Two identical push keys stand back to back in the top of a robot vacuum cleaner and together fill one oval. Design one; we need 120,000 a year.

Heights are from the floor; x runs from the oval's centre along its length. The oval opening is 38.5 × 20.5 and goes through a deck with its underside at z 77.5 and a cover with its top at z 82. Below, at x 9, a tact switch ends at z 72.6. It clicks after 0.25 mm at 1.6 N. It stands on a circuit board whose top is at z 65.6. A retaining frame with an opening of ±18.5 × ±9 has its rim at z 74.5, and it must catch the key when the housing is off the board.

A status light on the board must shine through the key, yet the inside should stay hidden. A thumb may press with 50 N, also off centre.

Dark polycarbonate passes the status light and hides the board, and moulding gives the half-oval shape in one shot. The cap starts 0.15 mm from the centre line, so the two keys stand 0.3 mm apart, and it has 0.25 mm of play in the opening. Its top stands 0.3 mm above the cover, so a finger finds it.

A flange 1.5 mm thick and 1.5 wide keeps the key under the deck with 0.4 mm of headroom. The same flange catches on the retaining frame.

The cap is hollow, with a roof of 1.6 mm and walls of 1.4. A 3 mm plunger at x 9 rests on the switch. Two legs beside it, at y ±6.3, end 0.8 mm above the board. The switch clicks after 0.25 mm and then carries the push itself. A push of 50 N near the outer end, at x 18, also tips the key until its flange bears on the deck at x 0.3, and the switch at x 9 then carries 50 × 17.7 / 8.7 = 102 N. Whether it bears that is to be tested. The legs catch the key only if the switch gives way.

The model, in OpenSCAD:

```openscad
// Key. Dark PC that the status light shines through. It stands on its switch, with 0.4 of headroom under the deck; the switch stops it after the click, and two legs catch it on the board if the switch gives way.

$fn = 128;

DRAFT = 0.6;
DECK_Z = 77.5;  // underside of the deck
PANEL_Z = 82;
KEY_LONG = 38;
KEY_WIDE = 20;
KEY_REACH = 9;
KEY_FOOT = DECK_Z - 1.9;
KEY_LEG_Y = 6.3;
KEY_STOP = 0.8;
BOARD_Z = 64;
BOARD_T = 1.6;

top = PANEL_Z + 0.3;
foot = KEY_FOOT;
half = KEY_WIDE / 2;
eps = 0.01;
steps = 12;  // facets across a rounded rim

// Square at the back, round at the front.
module cap() {
    radius = half - 0.1;
    intersection() {
        translate([0.15, -half])
            square([KEY_LONG / 2 - 0.15, KEY_WIDE]);
        hull() {
            translate([0.15, -half])
                square([KEY_LONG / 2 - radius - 0.15, KEY_WIDE]);
            for (side = [1, -1])
                translate([KEY_LONG / 2 - radius, side * (half - radius)])
                    circle(radius);
        }
    }
}

// A thin slice of the cap, offset outward by grow, with its back corners rounded.
module slice(z, grow, corner) {
    translate([0, 0, z])
        linear_extrude(eps)
            offset(r = corner)
                offset(delta = grow - corner)
                    cap();
}

// The cap's outline drafted from z0 up to z1, its upper rim rounded by r.
module drafted(z0, z1, r, grow = 0, corner = 0) {
    inset = (z1 - r - z0) * tan(DRAFT) + r / cos(DRAFT);
    hull() {
        slice(z0, grow, corner);
        for (i = [0 : steps]) {
            a = DRAFT + (90 - DRAFT) * i / steps;
            slice(z1 - r + r * sin(a) - eps, grow - inset + r * cos(a), corner * cos(a));
        }
    }
}

module box(x0, x1, y0, y1, z0, z1, r) {
    translate([0, 0, z0])
        linear_extrude(z1 - z0)
            offset(r = r)
                translate([x0 + r, y0 + r])
                    square([x1 - x0 - 2 * r, y1 - y0 - 2 * r]);
}

// Hangs from z0 and tapers down to z1.
module post(at, d, z0, z1) {
    high = z0 - z1;
    translate([at[0], at[1], z1])
        cylinder(h = high + eps, r1 = d / 2 - high * tan(DRAFT), r2 = d / 2);
}

difference() {
    union() {
        drafted(foot, top, 0.4);
        box(0.15, KEY_LONG / 2 + 1.5, -half - 1.5, half + 1.5, foot, foot + 1.5, 2);  // flange
    }
    drafted(foot - eps, top - 1.6, 0.7, grow = -1.4, corner = 0.7);
}
post([KEY_REACH, 0], 3, top - 1.6, BOARD_Z + BOARD_T + 7);  // plunger
for (side = [1, -1])
    post([KEY_REACH, side * KEY_LEG_Y], 2.6, top - 1.6, BOARD_Z + BOARD_T + KEY_STOP);
```
